Needed, 20,000 a year: the first wheel in a servo's gear train, driven at 8.85 mm centres by a 9-tooth brass pinion of module 0.3, 20°, shifted out by 0.4 module, on a motor that runs at 23,700 rpm and stalls at 4.1 mN m. It is fixed on the lower end of an 11-tooth steel pinion of the same module and shift, whose teeth are turned down there to 3.7 mm over a length of 1.2 mm. Measured from the wheel's underside, a thrust pad lies 0.05 mm below and another gear passes 1.6 mm above; a fixed post stands 7.9 mm from the axis, and the greased, nylon-framed train must run free at 70 °C.

The teeth are fast but lightly loaded: 4.1 mN m at a radius of 1.35 mm is 3 N. Acetal suits that, runs quietly on brass, and can be moulded with its teeth and hole finished.

The centres call for 50 teeth, shifted in by 0.4 module to match the pinion. That makes the wheel 15.36 mm across, 0.22 mm clear of the post. Warmed by 50 K, acetal grows about 0.04 mm at the pitch radius and the nylon frame about 0.01, which takes some 0.02 mm of backlash. The wheel has 0.06, so it stays free. Its tooth roots are rounded to ease the stress.

The hole is a spline that copies the steel pinion's teeth with 0.03 mm of interference, so torque doesn't depend on friction alone. At 1.2 mm thick, the wheel leaves 0.4 mm to the gear above. Three gates lie in dimples 0.4 mm deep in the upper face, where their stubs touch nothing.

CAD program (build123d, mm):

```python
"""Gear 1 wheel."""

import math
from collections import namedtuple
from build123d import *

Gear = namedtuple("Gear", "module teeth shift backlash round_root", defaults=(0.01, 0))
PRESSURE_ANGLE = 20
WHEEL_1 = Gear(0.3, 50, -0.4, 0.06, 0.13)
PINION_1 = Gear(0.3, 11, 0.4)


def tip_d(gear):
    return gear.module * (gear.teeth + 2 + 2 * gear.shift)


def root_d(gear):
    return gear.module * (gear.teeth - 2.5 + 2 * gear.shift)


WHEEL_1_W = 1.2
SEAT_1_D = 3.7
PRESS = 0.03
GATES, GATE_CIRCLE, DIMPLE_D, DIMPLE_H = 3, 9, 2.4, 0.4  # the acetal wheel's gates lie in dimples, so that their stubs touch nothing
EDGE = 0.1
BELOW = Align.CENTER, Align.CENTER, Align.MAX


def level(z):
    return Plane.XY.offset(z)


def polar(radius, angle):
    return radius * math.cos(angle), radius * math.sin(angle)


def teeth(gear):
    """Outline of an involute gear with a tooth on +x."""
    pressure = math.radians(PRESSURE_ANGLE)
    pitch = gear.module * gear.teeth / 2
    base, root, tip = pitch * math.cos(pressure), root_d(gear) / 2, tip_d(gear) / 2
    thick = gear.module * (math.pi / 2 + 2 * gear.shift * math.tan(pressure)) - gear.backlash

    def half(radius):
        roll = math.acos(min(base / radius, 1))
        return thick / (2 * pitch) + math.tan(pressure) - pressure - math.tan(roll) + roll

    foot = root + gear.round_root
    radii = [foot + (tip - foot) * k / 4 for k in range(5)]
    step = 2 * math.pi / gear.teeth
    with BuildLine() as tooth:
        Spline([polar(r, -half(r)) for r in radii])
        ThreePointArc(polar(tip, -half(tip)), (tip, 0), polar(tip, half(tip)))
        Spline([polar(r, half(r)) for r in reversed(radii)])
        ThreePointArc(polar(foot, half(foot)), polar(root, step / 2), polar(foot, step - half(foot)))
    with BuildSketch() as outline:
        with BuildLine():
            add([edge.rotate(Axis.Z, k * 360 / gear.teeth) for k in range(gear.teeth) for edge in tooth.edges()])
        make_face()
    return outline.sketch


with BuildPart() as wheel:
    extrude(teeth(WHEEL_1), WHEEL_1_W)
    with BuildSketch():  # splined hole
        add(teeth(PINION_1._replace(backlash=PINION_1.backlash + PRESS)))
        Circle((SEAT_1_D - PRESS) / 2, mode=Mode.INTERSECT)
        Circle(root_d(PINION_1) / 2 + EDGE)
    extrude(amount=WHEEL_1_W, mode=Mode.SUBTRACT)
    with Locations(level(WHEEL_1_W)):
        with PolarLocations(GATE_CIRCLE / 2, GATES):
            Cone(DIMPLE_D / 2 - DIMPLE_H, DIMPLE_D / 2, DIMPLE_H, align=BELOW, mode=Mode.SUBTRACT)

result = wheel.part
```
